Design the foot under one leg of a welded rail frame that has to be levelled on hall floors. The leg is an H-section, 90 × 90 mm, with 8 mm flanges and a 5 mm web. Its lower end is 26 mm above the floor.

The foot is welded under it and takes one M12 levelling screw, which is turned from above beside the leg and locked with a nut 18 mm across flats. Floors can be 8 mm out under the frame. The leg brings down 1.5 kN at worst, with the load off centre. Don't reach further than 120 mm from the leg's axis, or people will trip. We need 16 a year.

With the screw beside the leg, the foot is a short cantilever. I cut it from 16 mm S235 plate by laser, which leaves 10 mm to the floor for the 8 mm of unevenness. It is painted with the frame.

The plate is 90 mm wide, like the leg, so both flanges are welded along their full width. The M12 hole lies 80 mm from the leg's axis. That is 35 mm from the leg's face and leaves about 25 mm beyond the lock nut's corner for a spanner.

At the leg's face 1,500 N × 35 mm on a 90 × 16 section gives 14 MPa, so strength doesn't set the thickness. The thread does: 16 mm is 1.3 diameters of M12. The plate ends 25 mm past the hole, at 105 mm, with its outer corners rounded to 12 mm for people's shins.

The part in CadQuery (millimetres):

```python
"""Rail foot."""

import cadquery as cq

FOOT_T = 16
RAIL_H = 90
RAIL_FOOT_L, RAIL_STUD = 150, 80

result = (
    cq.Workplane("XY")
    .center(RAIL_FOOT_L / 2 - RAIL_H / 2, 0)
    .rect(RAIL_FOOT_L, RAIL_H)
    .extrude(FOOT_T)
    .edges("|Z and >X")
    .fillet(12)
    .cut(cq.Workplane("XY").center(RAIL_STUD, 0).circle(12 / 2).extrude(FOOT_T))
)
```
